We need the corner uprights of a welded robot pedestal, four per pedestal, 4,800 a year. Take the centre of the lower end as datum.

- A floor pad is welded on at 0 and the top plate at 570 mm.
- Horizontal tubes, 80 wide and 60 high, are welded to two adjacent sides, centred on the post at heights 46 and 540.
- A 2 mm sheet door lies in a plane 40 mm from the post's axis. Its M6 screws enter there, 26 mm from the axis toward the door's middle, at heights 78 and 492.

When the robot's shoulder drive peaks, a post sees about 6 kN along its length, either way, and 600 N sideways. The cell is dusty and gets splashed. The door comes off for service, and there is no reaching behind the screws. Left and right corners are mirror images; I'd like one part number.

Strength hardly matters here. An 80 x 80 x 6 tube has about 1,700 mm² of section, so 6 kN is 3.5 MPa. Even as a free cantilever, 600 N at 570 mm adds only about 9 MPa. What sets the size is the neighbours: 80 mm matches the rails and puts the outer face in the door's plane.

The 6 mm wall is there for the door screws. It gives an M6 thread one diameter of engagement, so I tap the wall directly and need no nuts inside a closed tube.

S235 box tube welds readily and only needs sawing to 570, drilling and tapping. The two threads lie 78 mm from either end. Turned end for end, the post therefore puts its threads on the correct side for a corner of the other hand, and one part serves all four.

The part in CadQuery (millimetres):

```python
"""Post."""

import cadquery as cq

TOP_T = 20
PEDESTAL_H = 600
PAD_T = 10
POST = 80
POST_WALL = 6
TUBE_R = 9
DOOR_TOP, DOOR_H, DOOR_LAP, DOOR_EDGE = -76, 458, 25, 11

POST_H = PEDESTAL_H - TOP_T - PAD_T
DOOR_SCREW_Z = (DOOR_TOP - 22, DOOR_TOP - DOOR_H + 22)


def box_tube(w, h, wall, length):
    outer = cq.Workplane("XY").rect(w, h).extrude(length).edges("|Z").fillet(TUBE_R)
    inner = cq.Workplane("XY").rect(w - 2 * wall, h - 2 * wall).extrude(length).edges("|Z").fillet(TUBE_R - wall)
    return outer.cut(inner)


inset, heights = POST / 2 - DOOR_LAP + DOOR_EDGE, [z + TOP_T + POST_H for z in DOOR_SCREW_Z]

# M6 threads at their major diameter, through the wall
threads = (
    cq.Workplane("XZ", origin=(0, POST / 2, 0))
    .pushPoints([(-inset, z) for z in heights])
    .circle(6 / 2)
    .extrude(POST_WALL + 2)
)

result = box_tube(POST, POST, POST_WALL, POST_H).cut(threads)
```
